In a drone's power tower, the positive pole of each battery socket sits high above the bar that feeds the motors. This part carries the current down.

- Lower end: stands on a flat copper bar, fixed from below with an M6 screw through a 6.4 mm hole. A conical spring washer under the screw's head keeps this joint tight as it warms and cools.
- Upper end: 80.4 mm above the bar's top face. A socket's flat copper foot lies on it, held by an M6 screw through a 6.6 mm hole.
- Just below the upper end it passes a plastic roof, where an O-ring must seal round it. Keep it under 14 mm across.
- Current: 145 A for minutes, 365 A in bursts, at about 52 V.
- The joints warm and cool on every flight.
- Damp air; 500 a year.

Low resistance, two flat, square ends and a hold for a spanner are all this needs, so it is a turned copper bar. At 12 mm diameter it has 113 mm². Over 80.4 mm that is about 12 µΩ, or 0.26 W at 145 A. Round the tapped ends 85 mm² remain, still only 1.7 A/mm².

A round 12 mm bar also suits a standard 12 x 1.5 O-ring, which seals on its plain side. Any flats for a spanner there would leak, but lower down they do no harm. Without any, the post could turn while its lower screw is tightened, and pliers would score the tin. So it has two flats 10 mm across and 10 mm long, starting 20 mm above its lower end. That is clear of both tapped holes and of the O-ring, and leaves 104 mm² of copper.

Both ends are tapped M6, 12 mm deep, twice the thread's diameter, because copper threads are soft. The end faces carry the current and the screws only press them together. The edges have 0.3 mm chamfers, which also spare the O-ring. Tin plating keeps the faces from oxidising in damp air.

The part in build123d (millimetres):

```python
"""Bus post."""

from build123d import *

ARM_Z = 614  # axis of the side arms, and middle of the frame
FRAME_H = 70
TOWER_TOP = 675
BUS_D = 12
BAR_T = 2
BOARD_T = 1.6
BOARD_LIFT = 12
BUS_TAP = 12
FLATS_W, FLATS_FROM, FLATS_L = 10, 20, 10  # for a spanner: width across them, start above the lower end, and length
PITCH = {3: 0.5, 4: 0.7, 5: 0.8, 6: 1, 8: 1.25}
UP = (Align.CENTER, Align.CENTER, Align.MIN)
Z = Vector(0, 0, 1)
FLOOR_Z = ARM_Z - FRAME_H / 2
BOARD_Z = FLOOR_Z + BOARD_LIFT
BAR_Z = {"plus": BOARD_Z + BOARD_T, "minus": BOARD_Z - BAR_T}  # their undersides; the board insulates one from the other
BUS_L = {pole: TOWER_TOP - z - BAR_T for pole, z in BAR_Z.items()}


def bore(at, along, diameter, depth):
    """Cuts a round hole in the piece that is being built."""
    with Locations(Plane(at, z_dir=along)):
        Cylinder(diameter / 2, depth, align=UP, mode=Mode.SUBTRACT)


def tapped(at, along, size, depth):
    """Cuts a blind tapped hole, drilled three pitches deeper than its thread."""
    bore(at, along, size, depth)
    bore(at, along, size - PITCH[size], depth + 3 * PITCH[size])


pole = "plus"

with BuildPart() as post:
    Cylinder(BUS_D / 2, BUS_L[pole], align=UP)
    chamfer(post.edges().filter_by(GeomType.CIRCLE), 0.3)
    with Locations((0, 0, FLATS_FROM)), GridLocations(0, FLATS_W + BUS_D, 1, 2):  # the flats, well below the O-ring
        Box(BUS_D, BUS_D, FLATS_L, align=UP, mode=Mode.SUBTRACT)
    tapped((0, 0, 0), Z, 6, BUS_TAP)
    tapped((0, 0, BUS_L[pole]), -Z, 6, BUS_TAP)

result = post.part
```
